In a needle valve's gland, two O-rings of 1.5 cord are parted by one small piece. It has three duties: keep each ring in its groove, pass the gland nut's clamping force to the bonnet, and stop the stem when the valve is fully open.

All are on one axis. The bonnet's end face is a ring from 6 to 7.7 across. The nut has a 10 bore, and its shoulder bears from 7.7 outward. Tightened with 5 N m, the nut clamps with about 2 kN. The stem is 5 across and slides and turns through the piece; its 6 mm threaded part comes up against it with up to 125 N. Process gas and vacuum reach it. There is no fixed distance between bonnet and shoulder. 200 a year.

The clamping force arrives outside a diameter of 7.7 and leaves inside it, so the washer is sheared between the two, and thickness is what it needs. At 4.5 the sheared area is π x 7.7 x 4.5 = 109 mm², and 2 kN gives 18 MPa. A thin washer would dish and let the O-rings' grooves change width.

It is turned and parted from 316 stainless bar, which suits the gas. The outside is 9.9, so it centres in the nut's bore with 0.05 a side. The 5.2 hole clears the stem by 0.1 a side and still leaves the stem's 6 mm part a ledge to stop on. A plain ring would give 7 mm², but the M6 x 0.75 thread runs right to the stem's shoulder and leaves about 3 mm² of metal: 125 N makes about 42 MPa there, which 316 bears.

Both faces are plain. Each closes one O-ring's groove, and because the stop is metal on metal, no thrust from the stem reaches a seal.

The part in build123d (millimetres):

```python
"""Packing washer. Clamped between the bonnet's end and the nut's shoulder. It keeps the stem's O-ring in, and stops the stem when it is fully open"""

from build123d import *

PACKING_D = 10
FOLLOWER_L = 4.5
STEM_HOLE = 5.2
CUT = Mode.SUBTRACT
BASE = (Align.CENTER, Align.CENTER, Align.MIN)


def boss(d, length, *places, mode=Mode.ADD):
    with Locations(*(places or [(0, 0, 0)])):
        Cylinder(d / 2, length, align=BASE, mode=mode)


def drill(d, depth, *places):
    boss(d, depth, *places, mode=CUT)


d = PACKING_D - 0.1
bore = STEM_HOLE
length = FOLLOWER_L

with BuildPart() as ring:
    boss(d, length)
    drill(bore, length)

result = ring.part
```
